A small DC motor must drive a 25-tooth nylon wheel at 25:1; design the piece on its shaft. Datum: the motor's front face.

The shaft is 2 mm, with a fine knurl 2.05 mm over its crests, and stands out 9.5 mm. The motor's bearing nose takes the first 1.7 mm. The wheel has straight teeth of module 0.4 and 20° pressure angle, 2.5 mm wide and made 0.06 mm thin for backlash. Its axis crosses 6.5 mm ahead of the datum and 7.55 mm from the shaft's axis. The nylon swells in humid rooms, and the mesh must not bind.

The motor turns at up to 9,000 rpm and, in its circuit, stalls at 1.6 mN m, in either direction. Its wiring is laid out for a right-hand thread. The mesh is greased. We use 4,000 a year.

A 25:1 step on a 25-tooth wheel means a single-start worm. The wheel's pitch radius is 5 mm, so a 5 mm worm leaves 0.05 mm of the 7.55 mm centre distance as play.

Acetal runs well on nylon and can be moulded with its thread finished. The halves part along the axis, and a side core forms the bore. At stall the thread pushes with at most 1.6 × 25 / 5 = 8 N, friction left out.

The lead is 1.26 mm, which gives a lead angle of 4.6°. That angle takes up room in straight teeth, and the nylon swells too, so the thread is 0.04 mm thin, on top of the wheel's 0.06 mm. The bore is 1.96 mm, so the knurl bites, and 1 mm of wall remains under the thread. The worm is 7.5 mm long and starts 2.2 mm from the motor, clear of its nose, so it covers the wheel's centre on both sides.

CAD program (build123d, mm):

```python
"""Worm. Single start, right hand, pressed on the motor's knurled shaft; z = 0 is its end toward the motor, 2.2 mm ahead of the motor's front face"""

import math
from build123d import *

LEAD_IN = 0.3
PRESS = 0.04  # the bore is this much under the shaft's size; the shaft's fine knurl is 0.05 over it
WORM_MODULE = 0.4
PRESSURE_ANGLE = 20
WORM_BACKLASH = 0.04  # off the thread: room for its lead angle in the straight teeth of a nylon wheel that swells
WORM_PITCH_D, WORM_L, WORM_GAP = 5, 7.5, 2.2
WORM_LEAD = math.pi * WORM_MODULE
SHAFT_D = 2
MOTOR_X = 6.5
ON_BASE = (Align.CENTER, Align.CENTER, Align.MIN)


def bore(at, diameter, z_mouth, z_end, lead_in=LEAD_IN, draft=0.0):
    """A cored hole with a lead-in of that length at its mouth. Draft widens it toward the mouth."""
    depth = abs(z_end - z_mouth)
    r = diameter / 2 + (depth - lead_in) * math.tan(math.radians(draft))
    mouth = [(r + min(lead_in, LEAD_IN), 0), (r, lead_in)] if lead_in else [(r, 0)]
    section = Face(Wire.make_polygon([(x, 0, z) for x, z in ((0, 0), *mouth, (diameter / 2, depth), (0, depth))]))
    return Plane((*at, z_mouth), z_dir=(0, 0, math.copysign(1, z_end - z_mouth))) * Solid.revolve(section, 360, Axis.Z)


r, slope = WORM_PITCH_D / 2, math.tan(math.radians(PRESSURE_ANGLE))
half_gap = WORM_LEAD / 4 + WORM_BACKLASH / 2
first = MOTOR_X - WORM_GAP - 5 * WORM_LEAD
with BuildPart() as groove:
    with BuildSketch(Plane.XZ):
        low, high = -1.25 * WORM_MODULE, 1.25 * WORM_MODULE
        Polygon(*[(r + h, side * (half_gap + h * slope)) for h, side in ((low, -1), (high, -1), (high, 1), (low, 1))], align=None)
    with BuildLine():
        Helix(WORM_LEAD, WORM_LEAD, r)
    sweep(is_frenet=True)
with BuildPart() as worm:
    Cylinder(r + WORM_MODULE, WORM_L, align=ON_BASE, rotation=(0, 0, 90))
    for turn in range(9):
        with Locations((0, 0, first + turn * WORM_LEAD)):
            add(groove.part, mode=Mode.SUBTRACT)
    add(bore((0, 0), SHAFT_D - PRESS, 0, WORM_L), mode=Mode.SUBTRACT)

result = worm.part
```
